Nine small stops per toy car keep shafts and screws in place, and one design should serve them all: 180,000 a year. Sizes count from the face of the plywood that the stop sits against.

- Shafts: 2 mm steel wire, in some places plain, in others knurled to 2.12 mm. They turn in 2.2 mm holes, and the stop must not pull through.
- Rear axle: a wheel begins 5.35 mm from the plywood. The wheel pushes the stop along as it goes on.
- Swivel: two stops, stacked between deck and fork, carry 16 N in compression.
- Circuit board: a 2.3 mm screw comes 3.9 mm through the plywood. The stop covers its point and holds it.
- Room across: 8.6 mm, between the heads of the fork's screws.
- Children fit them by hand, either way round.

Two of the uses set the length. It must cover a 3.9 mm screw point and fit in 5.35 mm behind a wheel. At 4.5 mm it leaves 0.6 mm over the point and 0.85 mm of play at the wheel.

HDPE is soft enough to stretch over a knurl, grip plain wire and take a screw's thread, all with one bore of 1.9 mm. That is 0.1 mm tight on plain 2 mm wire. A 0.3 mm lead-in at each end helps small hands start it.

A 5 mm outside diameter gives 1.5 mm of wall. After the lead-in and the rounded edge, a flat ring 0.9 mm wide bears round the 2.2 mm hole. Under 16 N it sees about 1.6 MPa.

The quantity justifies an injection mould with many cavities. The mould parts at mid-length, and the outside tapers 1° from there to both ends. The two ends are therefore alike, and it can't be fitted backwards.

The model, in build123d:

```python
"""Collar."""

from math import radians, tan
from build123d import *

PRESS_BORE = 1.96  # only the default of press_bore; the collar uses COLLAR_BORE
COLLAR_BORE = 1.9  # grips plain wire too
BORE_LEAD = 0.3
COLLAR_D, COLLAR_L, COLLAR_EDGE = 5, 4.5, 0.3
DRAFT = tan(radians(1))


def press_bore(low, high, d=PRESS_BORE):
    """The half section of a bore that grips a shaft, with a lead-in at each end, from the top down."""
    r = d / 2
    return [(r + BORE_LEAD, high), (r, high - BORE_LEAD), (r, low + BORE_LEAD), (r + BORE_LEAD, low)]


r, middle = COLLAR_D / 2, COLLAR_L / 2
with BuildPart() as collar:
    with BuildSketch(Plane.XZ) as section:
        Polygon((r - DRAFT * middle, 0), (r, middle), (r - DRAFT * middle, COLLAR_L), *press_bore(0, COLLAR_L, COLLAR_BORE), align=None)
        fillet(section.vertices().group_by(Axis.X)[-2], COLLAR_EDGE)
    revolve(axis=Axis.Z)

result = collar.part
```
